Halfway along each end wall of a sheet-metal robot hull, the wall, deck and belly need tying together. One part at the nose and one at the tail does this: 200 a year.

Measure from the wall's inner face and from mid-height.
- Wall: two M3 screws come in horizontally at heights ±12.5, through 3 mm of sheet.
- Flanges: their inner faces are at ±27.5 and reach 24 mm inward. One M3 screw comes down through the deck and one up through the belly, both 18.5 mm from the wall.
- The wall bends away at 45° above and below, taking 9.1 mm off each corner on the inside.
- At the tail, two switch nuts leave 10.6 mm of width for the part, between their corners.

Worst load: 135 N pulling the wall outward, when the robot is carried by its tail. The inside of the hull is dry.

Four threads in two directions, in a slot 10.6 mm wide: that suits thick plate. I laser a C shape from 8 mm 5052 and tap its edges. The 8 mm leaves 2.5 mm of metal on each side of an M3 thread and 1.3 mm to each switch nut.

The post is 55 mm high, so its ends bear on both flanges and the screws don't pull these inward. The corners toward the wall are cut back by 10.5 mm to clear the slopes.

The web is 10 mm deep for the wall screws. Even if one of them took the full 135 N, that would be only 27 MPa in an M3. The arms are 9 mm high and give the deck and belly screws more thread than they need.

Between the arms nothing is loaded, so I cut it out, which saves about 11 g a post. The inner corners have a 4 mm radius.

The part in FreeCAD (millimetres):

```python
"""Centre post."""

import FreeCAD as App
import Part
from FreeCAD import Vector

SIDES = (-1, 1)
M3 = 3
HULL_L = 245
WALL_H = 58
WALL_T = 1.5
SLOPE = 10  # 45 degrees above and below each end face
END_FLANGE = 25.5  # from the end face to the flanges' inner edge
FACE_Z = 12.5
DECK_END_Y = 102.5
POST_T, POST_WEB, POST_ARM = 8, 10, 9


def inner_corners(solid):
    """The re-entrant corners of the post, which are to be rounded."""
    y = WALL_H / 2 - WALL_T - POST_ARM
    corners = [Vector(POST_WEB, side * y, POST_T / 2) for side in SIDES]
    return [e for e in solid.Edges if any(e.CenterOfMass.distanceToPoint(c) < 0.01 for c in corners)]


def post_outline():
    """x runs inward from the end wall, y is upright."""
    top, reach, cut = WALL_H / 2 - WALL_T, END_FLANGE - WALL_T, SLOPE + 0.5
    points = [(0, cut - top), (cut, -top), (reach, -top), (reach, POST_ARM - top), (POST_WEB, POST_ARM - top),
              (POST_WEB, top - POST_ARM), (reach, top - POST_ARM), (reach, top), (cut, top), (0, top - cut)]
    return Part.Face(Part.makePolygon([Vector(x, y, 0) for x, y in points + points[:1]]))


post = post_outline().extrude(Vector(0, 0, POST_T))
post = post.makeFillet(4, inner_corners(post))
for side in SIDES:
    post = post.cut(Part.makeCylinder(M3 / 2, END_FLANGE, Vector(0, side * FACE_Z, POST_T / 2), Vector(1, 0, 0)))
post = post.cut(Part.makeCylinder(M3 / 2, WALL_H, Vector(HULL_L / 2 - WALL_T - DECK_END_Y, WALL_H / 2, POST_T / 2),
                                  Vector(0, -1, 0)))

result = post
Part.show(result)
```
